- Throws granules from a walk-behind spreader in a fan at least 2 m wide.
- Datum: a 4.2 mm cross hole in the upright 10 mm drive shaft, 339 mm above the ground. An M4 screw through it drives the part.
- Granules fall from 93 mm above the datum, 30 to 57 mm behind the shaft and up to 41 mm to each side.
- Speed at walking pace: 318 rpm. It runs backward when the machine is pulled back. Drag: up to 1 Nm.
- The tyres begin 204 mm out to each side, and their tops lie 5 mm below the datum; the fan must pass over them.
- Free space: 160 mm radius, from 40 mm below to 70 mm above the datum.
- Fertiliser, salt, rain, stray stones.
- 20,000 a year.

Granules leaving about 370 mm above the ground fall for 0.27 s, so one metre to each side needs about 3.6 m/s. At 318 rpm, vanes reaching 136 mm give 4.5 m/s.

The pan is 200 mm square, so the four vanes run out into its corners, where they are longest. It is dished by 20 mm: the rising floor lifts the granules, and its edge stands 34 mm above the tyres. The vanes are straight and radial, so both directions of turning are alike.

I mould it in polypropylene, which takes knocks and ignores fertiliser. Walls are 2.5 mm, and the vanes thin toward the top for release. The hub is 17 mm across and 53 mm long, which steadies the pan on the shaft. At the cross screw, 1 Nm presses the hub's wall with about 6 MPa, which polypropylene bears. Bore and screw hole are drilled after moulding, so they come out true.

The model, in CadQuery:

```python
"""Spinner, upright; z = 0 is the underside of the pan's middle, 9 mm above the datum (the cross hole)."""

from math import sqrt
import cadquery as cq

HOLE_RUN = 32
SPINNER_SIDE = 200
SPINNER_DISH = 20
SPINNER_WALL = 2.5
SPINNER_HUB, SPINNER_HUB_D, SPINNER_BORE, VANE_TIP = (-16, 37), 17, 10.2, 33
SPINNER_SCREW_Z, SPINNER_HOLE = -9, 4.2


def lofted(rows):
    """A body through rounded squares: rows of height, half width and corner radius."""
    sections = [
        cq.Sketch().rect(2 * x, 2 * x).vertices().fillet(r).moved(cq.Location((0, 0, z)))
        for z, x, r in rows
    ]
    return cq.Workplane("XY").placeSketch(*sections).loft(ruled=True)


hub, half, tip = SPINNER_HUB_D / 2, SPINNER_SIDE / 2, SPINNER_SIDE / sqrt(2) - 5.5
rim = SPINNER_DISH + SPINNER_WALL

dish = lofted([(0, 14, 6), (SPINNER_DISH, half, 8), (rim, half - 0.1, 7.9)]).cut(
    lofted([(SPINNER_WALL, 14, 6), (rim, half - 1.5, 6.5)])
)

hub_body = (
    cq.Workplane("XZ")
    .polyline([
        (0, SPINNER_HUB[0]),
        (hub - 0.3, SPINNER_HUB[0]),
        (hub, 0),
        (hub + 3, 0),
        (hub + 3, SPINNER_WALL),
        (hub, SPINNER_WALL),
        (hub - 0.7, SPINNER_HUB[1]),
        (0, SPINNER_HUB[1]),
    ])
    .close()
    .revolve()
    .edges("%CIRCLE")
    .filter(lambda e: abs(e.radius() - hub) < 1e-4)
    .fillet(1.2)
)

vane_sections = []
for r, lean, foot, top in (
    (hub - 2, 0, 0.2, SPINNER_HUB[1] - 1),
    (tip, 0.4, SPINNER_DISH + 0.5, VANE_TIP),
):
    plane = cq.Plane(origin=(r, 0, foot), xDir=(0, 1, 0), normal=(1, 0, lean / 10))
    vane_sections.append(
        cq.Workplane(plane)
        .polyline([(-1.25, 0), (1.25, 0), (0.85, top - foot), (-0.85, top - foot)])
        .close()
        .val()
    )
vane = cq.Workplane(obj=cq.Solid.makeLoft(vane_sections))

spinner = dish.union(hub_body)
for angle in (45, 135, 225, 315):
    spinner = spinner.union(vane.rotate((0, 0, 0), (0, 0, 1), angle))

bore = cq.Workplane("XY").circle(SPINNER_BORE / 2).extrude(SPINNER_HUB[1] + 1, both=True)
screw = (
    cq.Workplane("XZ", origin=(0, 0, SPINNER_SCREW_Z))
    .circle(SPINNER_HOLE / 2)
    .extrude(HOLE_RUN / 2, both=True)
)

result = spinner.cut(bore).cut(screw)
```
